In a two-range gearbox for a drilling machine, a pair of gears turns and slides on a fixed upright axle, of which we need 40 a year. The gearbox floor, our datum, has a blind 20 mm hole 20 mm deep, and the lid, put on last, has its underside at 165 mm and a matching 20 mm hole 14 mm deep; the gears bring two drawn-cup needle bearings, for a 20 mm track and without inner rings, at 19 to 39 and 73 to 93 mm, and both move up by 48 mm to change range. The teeth push sideways with up to 2 kN in all, the gears reach 2,200 rpm, and oil is sprayed on from above.

The needles have no inner rings, so the axle itself is their track. It has to be hard and smooth over the whole sliding length. I turn it from 16MnCr5, case-harden it and grind it to 19.99 mm.

The lowest 20 mm are ground to 20.04 mm. Pressed into the floor's hole, they keep the axle from turning or rising with the gears. The bearings never come down that far, so the thicker foot does not disturb them.

The upper end is 12 mm deep in the lid with 0.01 mm of play. The lid slips over it and still supports it, and 2 mm remain to the hole's floor, so that the axle cannot hold the lid off its joint.

Supported at both ends, 20 mm is ample. Even with the whole load at midspan, 2,000 N x 165 mm / 4 = 83 N m gives 105 MPa. Both ends have a 1 mm chamfer to lead them in.

CAD program (CadQuery, mm):

```python
"""Cluster axle. z counts from the floor under the machine; the gearbox floor, the datum, lies at SHELF_TOP."""

import cadquery as cq

K5 = 0.01
TIGHT = 0.02
SHELF_TOP = 1875
AXLE_D = 20
AXLE_Z = (1855, 2052)
LEAD = 1

axle = (
    cq.Workplane("XY", origin=(0, 0, AXLE_Z[0]))
    .circle((AXLE_D + 2 * TIGHT) / 2)
    .extrude(SHELF_TOP - AXLE_Z[0])
    .faces(">Z")
    .workplane()
    .circle((AXLE_D - K5) / 2)  # the needles run on it
    .extrude(AXLE_Z[1] - SHELF_TOP)
    .faces("<Z or >Z")
    .edges()
    .chamfer(LEAD)  # a lead-in at both ends
)

result = axle
```
